- First of two shots of a solid drone propeller blade. The second shot, in PA6-GF30, covers it and must fuse to it.
- Reason for two shots: in our shop, sections much over 5 mm come out with voids.
- Datum: the pivot axis, at the middle of the eye. The finished eye is 28 mm across and 9 mm thick, round a 13 mm steel sleeve, with a flat 12 mm wide at 14.5 mm behind the pivot for the gates of both shots.
- Finished blade, as distance from pivot: leading edge / trailing edge, thickness, pitch:
  - 35: 14 / -15, 10.5 mm, 5°
  - 65: 19 / -26, 9.6 mm, 15°
  - 110: 27 / -45, 8.4 mm, 20°
  - 175: 32 / -54, 7.6 mm, 18°
  - 280: 30 / -48, 6.8 mm, 14°
  - 400: 26 / -39, 5.6 mm, 11°
  - 520: 21 / -31, 4.2 mm, 9°
  - 645 (tip): 15 / -23, 2.6 mm, 7°
- The tip rises 22 mm.
- Pull on the finished blade: 3.2 kN.
- 240,000 a year.

The core splits the blade's thickness into three similar layers. Its thickness is 1 mm plus 26% of the blade's. Where the blade is 10.5 mm thick, that makes a core of 3.7 mm between skins of 3.4 mm.

It follows the blade's twist and camber from 8% to 72% of the chord and thins to 1 mm at both edges, so the second shot closes round it. It ends about 450 mm from the pivot, where the blade is only some 5 mm thick and can be moulded in one.

At the root is a disc of 24 mm, 3.6 mm thick, inside the 9 mm eye. Its hole sits on the mould's pin and places the core for the second shot; retracting pins hold the rest. A tongue 4.5 mm wide runs to the flat behind the eye and carries this shot's gate, leaving space beside it for the other.

The material is the same PA6-GF30 as the outer shot, so the two can fuse, but only where the second shot melts the core's skin again. PA6 melts at 220 °C, and where melt meets a core of the same nylon, the face starts near the mean of their temperatures. With melt at 280 °C, a core at 80 °C gives only 180 °C and does not fuse; one at 170 °C gives 225 °C. So the core must go into the second mould dry and with its skin heated to about 170 °C. Whether it then fuses all over is still to be shown on blades sawn and broken open.

The model, in FreeCAD:

```python
"""CCW blade core."""

import math

import FreeCAD as App
import Part
from FreeCAD import Vector

SIDES = (1, -1)
DRAFT = 1.5
PIVOT_R = 41
ROOT = 9
SPACER_D = 13
ROTOR_D, BLADE_RISE = 1372, 22
BLADE_ROWS = [(7.5, 11, -11, 8, 0), (35, 14, -15, 10.5, 5), (65, 19, -26, 9.6, 15), (110, 27, -45, 8.4, 20), (175, 32, -54, 7.6, 18),
              (280, 30, -48, 6.8, 14), (400, 26, -39, 5.6, 11), (520, 21, -31, 4.2, 9), (ROTOR_D / 2 - PIVOT_R, 15, -23, 2.6, 7)]


def turned(*profile):
    """A solid of revolution about z through (radius, z) points."""
    points = [Vector(x, 0, z) for x, z in profile]
    face = Part.Face(Part.makePolygon(points + points[:1]))
    return face.revolve(Vector(0, 0, 0), Vector(0, 0, 1), 360)


def both_ways(x0, x1, y0, y1, half, draft=DRAFT):
    """A slab with its parting line at z = 0."""
    inset = half * math.tan(math.radians(draft))
    # the wedge narrows along its y, which is turned up to z at the end
    wedge = Part.makeWedge(x0, 0, -y1, -y1 + inset, x0 + inset, x1, half, -y0, -y0 - inset, x1 - inset)
    slab = wedge.fuse(wedge.mirror(Vector(0, 0, 0), Vector(0, 1, 0)))
    slab.rotate(Vector(0, 0, 0), Vector(1, 0, 0), 90)
    return slab


CORE_SECTION, CORE_STATIONS, CORE_EYE = [(0.08, 0), (0.2, 0.26), (0.5, 0.26), (0.72, 0)], 17, (24, 3.6)  # section in shares of chord and thickness
GATE_X = -14.5
GATE_Y = 2.75
CORE_TONGUE = 4.5


def camber_line(x, lead, trail, thick, angle, shares):
    chord, slope = lead - trail, math.tan(math.radians(angle))
    camber, rise = 0.04 * chord * min(x / 110, 1), BLADE_RISE * (x / BLADE_ROWS[-1][0]) ** 1.4
    return [Vector(x, lead - f * chord, rise + (lead - f * chord) * slope + 4 * camber * f * (1 - f)) for f, _ in shares]


def blade_row(x):
    """The row at x, on curves through BLADE_ROWS that never overshoot them."""
    rates = [[(v - u) / (b[0] - a[0]) for u, v in zip(a, b)] for a, b in zip(BLADE_ROWS, BLADE_ROWS[1:])]
    slopes = [rates[0], *([2 * p * q / (p + q) if p * q > 0 else 0 for p, q in zip(a, b)] for a, b in zip(rates, rates[1:])), rates[-1]]
    k = max(i for i in range(len(rates)) if BLADE_ROWS[i][0] <= x)
    step = BLADE_ROWS[k + 1][0] - BLADE_ROWS[k][0]
    t = (x - BLADE_ROWS[k][0]) / step
    return [a + (b - a) * t * t * (3 - 2 * t) + step * t * (1 - t) * (p * (1 - t) - q * t) for a, b, p, q in zip(*BLADE_ROWS[k:k + 2], *slopes[k:k + 2])]


def blade_stations(count=23):
    first, last = BLADE_ROWS[0][0], BLADE_ROWS[-1][0]
    return [blade_row(first + (last - first) * k / count) for k in range(count + 1)]


def make_ccw_blade_core():
    """So thick a blade would have voids if moulded at once. This first shot of the same nylon stands on the pin of the eye and on retracting pins,
    and the second fuses round it to one solid blade"""
    def section(row):
        line = camber_line(*row, CORE_SECTION)
        points = [at + Vector(0, 0, side * (0.5 + share * row[3] / 2)) for side in SIDES for at, (_, share) in list(zip(line, CORE_SECTION))[::side]]
        return Part.makePolygon(points + points[:1])

    r, half = (size / 2 for size in CORE_EYE)
    core = Part.makeLoft([section(row) for row in blade_stations()[:CORE_STATIONS]], True, True)
    eye = turned((0, -half), (r - 0.1, -half), (r, -1), (r, 1), (r - 0.1, half), (0, half))
    # the seam of the eye lies inside the tongue
    eye.rotate(Vector(0, 0, 0), Vector(0, 0, 1), 180 - math.degrees(math.asin(GATE_Y / r)))
    tongue = both_ways(GATE_X, 0, GATE_Y - CORE_TONGUE / 2, GATE_Y + CORE_TONGUE / 2, half)
    core = core.fuse(eye).fuse(tongue).removeSplitter()
    return core.cut(Part.makeCylinder(SPACER_D / 2 + 0.1, 2 * ROOT, Vector(0, 0, -ROOT)))


result = make_ccw_blade_core()
Part.show(result)
```
